An idle propeller turns freely on the foam nose of a model airplane, and this part is its axle. The hub is 6.2 mm long with a 3.6 mm bore and, in its front face, a recess 4.6 mm across and 1.3 mm deep; it must snap on by hand and stay on. Measured from the nose tip along the propeller's axis, a battery with a 20 × 7 mm end lies 13 mm back and must be spared in a crash. Around 7 mm back the foam is 26 mm wide and reaches 9 mm above the axis, and it is open from below up to 2 mm under the axis, so the part can go in from there. From 8 mm back to the battery the foam reaches lower, to 6.4 mm under the axis. A hatch closes the belly later; from 6 to 13 mm back it stays 6.7 mm under the axis. A hard landing puts 3.3 N on the hub, crosswise or straight back. Mould cores move only in straight lines; 100,000 a year.

The snap needs a material that springs, so the pin is PA6, moulded in one piece with the plate that anchors it.

The stem is 3.4 mm thick and split by a 1 mm slit. Two barbs make its head 4.2 mm high, so each prong bends in 0.3 mm to pass the bore and then locks in the recess. A 4.6 mm shoulder stops the hub at the rear, with 0.2 mm of play each way. If one prong took the whole 3.3 N, 3 mm from the slit's end, it would see about 24 MPa, which PA6 stands.

The plate is 18 × 12.6 × 1.4 mm. Its 220 mm² is more than the battery's end, and it leaves about 5 mm of foam in between, so a blow straight back presses at only 0.015 MPa. Its two upper corners are rounded. Slit and barbs are shaped so that two mould halves, parted on the centre plane, form them without slides.

CAD program (CadQuery, mm):

```python
"""Nose pin. The propeller's axis is x = z = 0, with z up; y runs aft, and the nose tip is at y = -57. Only NOSE_Z and BULKHEAD_Z are heights in the airplane, where the axis is at NOSE_Z. The two barbs are the stem's own round, set out by PIN_BARB, so that they close to its size."""

import cadquery as cq

DRAFT = 1.0
NOSE_Z = 52.4
NOSE_HUB_L = 6.2
RECESS_L = 1.3
END_PLAY = 0.2
PIN_D, PIN_BARB, PIN_HEAD_L, PIN_SLIT, PIN_SLIT_L = 3.4, 0.4, 1.5, 1, 6.5
SHOULDER_D, SHOULDER_T, SHOULDER_Y = 4.6, 0.9, -58.2  # y: the face that the hub runs against
BULKHEAD_W, BULKHEAD_T, BULKHEAD_R, BULKHEAD_Y, BULKHEAD_Z = 18, 1.4, 4, -50.6, (46, 58.6)  # flat, of more area than the cell's end, and with 5 of foam between them
NOSE_HUB_Y = SHOULDER_Y - END_PLAY - NOSE_HUB_L / 2

neck = NOSE_HUB_Y - NOSE_HUB_L / 2 + RECESS_L - END_PLAY
ahead, (z0, z1) = lambda y: cq.Workplane("XZ", origin=(0, y, 0)), BULKHEAD_Z

bulkhead = (
    cq.Workplane("YZ", origin=(0, BULKHEAD_Y, z0 - NOSE_Z))
    .rect(BULKHEAD_T, z1 - z0, centered=False)
    .extrude(BULKHEAD_W / 2, both=True, taper=0.55 * DRAFT)
    .edges("|Y").edges("<X or >X").edges(">Z")
    .fillet(BULKHEAD_R)
)
stem = ahead(BULKHEAD_Y + BULKHEAD_T / 2).circle(PIN_D / 2).extrude(BULKHEAD_Y + BULKHEAD_T / 2 - neck)
shoulder = ahead(SHOULDER_Y + SHOULDER_T).circle(SHOULDER_D / 2).extrude(SHOULDER_T)
barbs = ahead(neck).slot2D(PIN_D + 2 * PIN_BARB, PIN_D, 90).extrude(0.3)
lead_in = ahead(neck - 0.3).slot2D(PIN_D + 2 * PIN_BARB, PIN_D, 90).extrude(PIN_HEAD_L - 0.3, taper=28)
slit = (
    cq.Workplane("YZ", origin=(0, neck - PIN_HEAD_L, 0))
    .slot2D(2 * PIN_SLIT_L, PIN_SLIT)
    .extrude(PIN_D, both=True)
)

result = bulkhead.union(stem).union(shoulder).union(barbs).union(lead_in).cut(slit)
```
